A scanning lidar looks out through a slot round the front of a robot's shell. This part closes the slot from below.

Datum: the lidar's axis, x forward, at the tops of four M4 standoffs at x ±28, y ±62.
- The lidar's body, 76 mm across, passes up through this part. Its beam sweeps 19 mm above the datum.
- The shell's inner face is at x 46.5 and y ±208.5, with corners of R30.5. The shell comes off forward, so it must not be touched.
- The slot's back wall has a foot that is screwed down onto this part with M4, at x -60, y ±60 and ±180.
- Two ledges on the shell, at y ±160, lie 0.5 mm below the datum.
- Hands reach in: 50 N at a front corner.
- Stray reflections disturb the lidar.
- 150 a year.

A flat plate is enough, since standoffs, back wall and ledges all support it. It is laser-cut from 2 mm aluminium, 416 wide and 115 deep. The front outline follows the shell 0.5 mm inside it, so the shell slides off freely and the seam stays narrow.

The plate reaches 146 mm sideways beyond the standoffs. Left free there, 50 N at the corner would bend it by 50 × 146³/(3 × 70,000 × 77), nearly 10 mm. The shell's ledges catch it after half a millimetre, so it needs no flange or thicker sheet.

A 79 mm hole leaves 1.5 mm round the lidar. Four 4.5 mm holes take the standoffs' screws, and four of 5.4 mm take press-in M4 nuts for the back wall's foot. The edges of the outline and of the lidar's hole are brushed to a 0.3 mm break on both faces, for the hands: fingers reach the hole's rim too, and the laser would leave it sharp. Black powder paint keeps reflections down.

The model, in CadQuery:

```python
"""Slot floor. The origin lies 205 mm behind the lidar's axis, level with the standoffs' tops."""

import cadquery as cq

WIDTH = 420
SKIN_T = 1.5
SHEET_T = 2
SEAM = 0.5
EDGE_BREAK = 0.3  # on both faces of the panels that a hand meets, brushed in the flat
BASE_FRONT, BASE_FRONT_R = 253, 32
SIDES = (-1, 1)  # right, left
LIDAR_X = 205
LIDAR_D = 76
SLOT_PILLARS = [(sx * 28, sy * 62) for sx in SIDES for sy in SIDES]
SLOT_REAR = 136
ROOF_SCREWS = [(145, y) for y in (-180, -60, 60, 180)]
CLEAR = {3: 3.4, 4: 4.5, 5: 5.5, 6: 6.6, 8: 9}  # ISO 273, medium
CLINCH = {3: (4.2, 6.3, 1.5), 4: (5.4, 7.9, 2), 5: (6.4, 8.7, 2), 6: (8.7, 11, 4)}  # hole, body, height


def shifted(spots, by):
    return [(x + by[0], y + by[1]) for x, y in spots]


def make_slot_floor(edge_break=EDGE_BREAK):
    inset = SKIN_T + SEAM
    part = (
        cq.Workplane("XY", origin=(SLOT_REAR, 0, 0))
        .box(BASE_FRONT - inset - SLOT_REAR, WIDTH - 2 * inset, SHEET_T, centered=(False, True, False))
        .edges("|Z and >X")
        .fillet(BASE_FRONT_R - inset)
        .faces(">Z")
        .workplane(origin=(0, 0, 0))
        .pushPoints([(LIDAR_X, 0)])
        .hole(LIDAR_D + 3)  # before the break, since fingers reach its rim
    )
    if edge_break:
        part = part.faces("|Z").edges().chamfer(edge_break)
    return (
        part.faces(">Z")
        .workplane(origin=(0, 0, 0))
        .pushPoints(shifted(SLOT_PILLARS, (LIDAR_X, 0)))
        .hole(CLEAR[4])
        .faces(">Z")
        .workplane(origin=(0, 0, 0))
        .pushPoints(ROOF_SCREWS)
        .hole(CLINCH[4][0])
    )


result = make_slot_floor()
```
